- End wall of a power box, carrying the emergency isolator and three cable glands.
- Datum: the middle of the wall's rear face, at the top of the battery box it stands on. Sizes are (to the left, up), looking forward.
- Isolator: 22 mm panel switch at (12, 110), with its key upward.
- M25 glands at (-82, 75), (-42, 75) and (82, 105).
- A lift-off hood fits over it, 241 mm wide and 153 mm high inside.
- M4 threads in the box, 16 mm ahead of the datum, at -108, -20, 44 and 108 to the left.
- Two gussets stand behind it, 32 mm either side of the isolator, with heels 75 mm back on the box.
- A blow of 500 N on the isolator must not bend it over.
- Rain and dust; 20 a year.

The blow sets the shape. 500 N at 110 mm is 55 N m. A plain 2 mm wall, 240 mm wide, has a modulus of 160 mm³ at its bend and would see 344 MPa, well past the yield of S235. So the gussets take the blow down to their heels, and the foot only has to hold the front down. With 91 mm from heel to screws that is about 600 N, and two of the four screws stand right in line with the gussets.

The piece is an L of 2 mm sheet, laser-cut and bent once. The foot is 28 mm long and points forward, outside the hood, where the screws can be reached.

The wall is 240 mm wide and 152.5 mm high, 0.5 mm clear of the hood all round, with 4 mm top corners to pass the hood's bends. Gland holes are 25.5 mm. The isolator's hole is 22.5 mm, with a notch that keeps the switch from turning.

The model, in FreeCAD:

```python
"""Hood front."""

import math

import FreeCAD as App
import Part
from FreeCAD import Vector

SIDE_PLAY = 0.5
CLEAR = {3: 3.4, 4: 4.5, 5: 5.5, 6: 6.6, 8: 9, 10: 11, 12: 13.5, 16: 17.5}  # ISO 273 medium
SHEET_T, SHEET_R = 2, 2
HOOD_L, HOOD_W, HOOD_H, HOOD_FOOT, HOOD_SCREW_Y = 325, 245, 155, 28, 108
HOOD_POST_L = HOOD_H - SHEET_T
HOOD_GLANDS = [(-82, 75), (-42, 75), (82, 105)]  # across and up
ISOLATOR_AT, ISOLATOR_HOLE, ISOLATOR_KEY = (12, 110), 22.5, (3.2, 13)  # IEC 60947-5-1 panel hole with its key notch
GUSSET_Y = [ISOLATOR_AT[0] + side * 32 for side in (-1, 1)]
GLAND_D = 25
HOOD_SCREW_X = (HOOD_L + HOOD_FOOT) / 2 + 2


def angle_section(foot, height, thickness, radius, y):
    """An L with its outer corner at the origin."""
    centre = radius + thickness
    outer_mid = centre - centre * math.sqrt(0.5)
    inner_mid = centre - radius * math.sqrt(0.5)
    edges = [
        Part.LineSegment(Vector(0, y, height), Vector(0, y, centre)),
        Part.Arc(Vector(0, y, centre), Vector(outer_mid, y, outer_mid), Vector(centre, y, 0)),
        Part.LineSegment(Vector(centre, y, 0), Vector(foot, y, 0)),
        Part.LineSegment(Vector(foot, y, 0), Vector(foot, y, thickness)),
        Part.LineSegment(Vector(foot, y, thickness), Vector(centre, y, thickness)),
        Part.Arc(Vector(centre, y, thickness), Vector(inner_mid, y, inner_mid), Vector(thickness, y, centre)),
        Part.LineSegment(Vector(thickness, y, centre), Vector(thickness, y, height)),
        Part.LineSegment(Vector(thickness, y, height), Vector(0, y, height)),
    ]
    return Part.Face(Part.Wire([e.toShape() for e in edges]))


def holes(part, points, diameter, axis):
    """Through holes in the sheet, along the axis."""
    return part.cut([Part.makeCylinder(diameter / 2, 3 * SHEET_T, p - axis * SHEET_T, axis) for p in points])


openings = HOOD_GLANDS
isolator = True

height = HOOD_POST_L - SIDE_PLAY
half_width = HOOD_W / 2 - SHEET_T - SIDE_PLAY
X, Z = Vector(1, 0, 0), Vector(0, 0, 1)

end = angle_section(HOOD_FOOT, height, SHEET_T, SHEET_R, -half_width).extrude(Vector(0, 2 * half_width, 0))
top_corners = [
    e for e in end.Edges
    if e.CenterOfMass.z > height - 0.01 and abs(e.CenterOfMass.y) > half_width - 0.01
]
end = end.makeFillet(SHEET_R + SHEET_T, top_corners)

screw_y = (-HOOD_SCREW_Y, HOOD_SCREW_Y, *GUSSET_Y * isolator)
end = holes(end, [Vector(HOOD_SCREW_X - HOOD_L / 2, y, 0) for y in screw_y], CLEAR[4], Z)
end = holes(end, [Vector(0, y, z) for y, z in openings], GLAND_D + 0.5, X)
if isolator:
    end = holes(end, [Vector(0, *ISOLATOR_AT)], ISOLATOR_HOLE, X)
    key_width, key_height = ISOLATOR_KEY
    key_corner = Vector(-SHEET_T, ISOLATOR_AT[0] - key_width / 2, ISOLATOR_AT[1])
    end = end.cut(Part.makeBox(3 * SHEET_T, key_width, key_height, key_corner))

result = end
Part.show(result)
```
